Tools on a 6 kg welding robot bolt to an ISO 9409-1-40-4-M6 face: four M6 threads on a 40 mm circle, a 6 mm pin hole on the same circle, a 25 H7 recess and a 50 h8 spigot. Behind it, 17 mm from that face, lies the output of the last reducer, 50 mm across, with eight M4 threads that are also on a 40 mm circle. The link between the two passes 33 N m of peak torque, must keep tool and reducer concentric through many tool changes, and needs a mark by which the axis can be set to zero.

Both screw patterns share a 40 mm circle, so they have to interleave. I set the eight M4 holes halfway between the places of the M6 threads and the pin. Counterbores of 7.5 mm, 5 mm deep, sink their heads under the tool's face and leave about 1 mm of metal beside each M6 thread. That thin wall is a reason for steel: C45, turned and blackened.

A 1.5 mm lip at the back reaches over the reducer's 50 mm rim and centres the part. At the front stand the 50 mm spigot, 6 mm long, and the 25 mm recess. Spigot and recess are ground in one holding, so they run true to each other, and the lip is ground from the back, trued to the spigot.

At peak, each M4 screw passes 33 / 0.02 / 8 = 206 N by friction. The M6 threads are 9 mm deep. A reamed 5 mm hole in the 55 mm rim takes the pin of the zero gauge.

The model, in FreeCAD:

```python
"""Tool flange. ISO 9409-1-40-4-M6: spigot 50 h8, recess 25 H7, pin hole 6 H7.

z = 0 is the reducer's output face; the tool's face lies at z = 17."""

import math
import FreeCAD as App
import Part
from FreeCAD import Vector

PITCH = {3: 0.5, 4: 0.7, 5: 0.8, 6: 1.0, 8: 1.25, 10: 1.5, 12: 1.75, 16: 2}
CLEAR = {3: 3.4, 4: 4.5, 5: 5.5, 6: 6.6, 8: 9, 10: 11, 12: 13.5, 16: 17.5}
LEAD = 0.5  # lead-in chamfer
WRIST_LENGTH = 105


def circle(pcd, count, start=0, centre=(0, 0)):
    """Evenly spaced spots on a pitch circle."""
    return [polar(pcd / 2, start + 360 * k / count, centre) for k in range(count)]


def polar(r, angle, centre=(0, 0)):
    return (centre[0] + r * math.cos(math.radians(angle)), centre[1] + r * math.sin(math.radians(angle)))


WAVE17_OUT, WAVE17_BACK, WAVE17_OUTS = 50, 36, circle(40, 8, 22.5)
WRIST_FACE = 52
J6_OUT = WRIST_FACE + WAVE17_BACK
ISO_HOLES, ISO_PIN = circle(40, 4, 45), (0, 20)  # ISO 9409-1-40-4-M6
ZERO_D, ZERO_HOLES = 5, [("y", -27.5, -22, (0, 5))]


def point(axis, s, a=0, b=0):
    return Vector(*{"x": (s, a, b), "y": (a, s, b), "z": (a, b, s)}[axis])


def turned(axis, profile, spots=((0, 0),)):
    """A profile of (radius, place) revolved about each spot."""
    side = (0, 1) if axis == "x" else (1, 0)
    corners = [point(axis, s, r * side[0], r * side[1]) for r, s in profile]
    face = Part.Face(Part.makePolygon(corners + corners[:1]))
    shape = face.revolve(Vector(0, 0, 0), point(axis, 1), 360)
    return [shape.translated(point(axis, 0, *spot)) for spot in spots]


def holes(d, start, end, spots=((0, 0),)):
    return [Part.makeCylinder(d / 2, end - start, Vector(x, y, start)) for x, y in spots]


def tapped(axis, m, mouth, end, spots=((0, 0),)):
    """Blind threads, drilled three pitches deeper."""
    way, core = math.copysign(1, end - mouth), round(m - PITCH[m] + 0.001, 1) / 2
    floor = end + way * 3 * PITCH[m]
    return turned(axis, [(0, mouth), (m / 2, mouth), (m / 2, end), (core, end), (core, floor), (0, floor + way * core * math.tan(math.radians(20)))], spots)


def pin_holes(axis, d, mouth, end, spots=((0, 0),)):
    """Blind and reamed; they end in the drill's point."""
    way = math.copysign(1, end - mouth)
    return turned(axis, [(0, mouth - 2 * way), (d / 2, mouth - 2 * way), (d / 2, end), (0, end + way * d / 2 * math.tan(math.radians(31)))], spots)


def zero_holes():
    return [hole for axis, mouth, end, at in ZERO_HOLES for hole in pin_holes(axis, ZERO_D, mouth, end, [at])]


FLANGE_LENGTH = WRIST_LENGTH - J6_OUT


def flange_profile():
    end, spigot = FLANGE_LENGTH, 25 - 0.01
    return [(5, 0), (WAVE17_OUT / 2, 0), (WAVE17_OUT / 2, -1), (WAVE17_OUT / 2 + LEAD, -1.5), (27.5, -1.5), (27.5, end - 6), (spigot, end - 6), (spigot, end - LEAD), (spigot - LEAD, end),
            (13, end), (12.5, end - LEAD), (12.5, end - 6), (5, end - 6)]


end = FLANGE_LENGTH
flange = turned("z", flange_profile())[0]
flange = flange.cut(holes(CLEAR[4], 0, end, WAVE17_OUTS))
flange = flange.cut(holes(7.5, end - 5, end, WAVE17_OUTS))
flange = flange.cut(tapped("z", 6, end, end - 9, ISO_HOLES))
flange = flange.cut(holes(6, 0, end, [ISO_PIN]))
flange = flange.cut(zero_holes())

result = flange
Part.show(result)
```
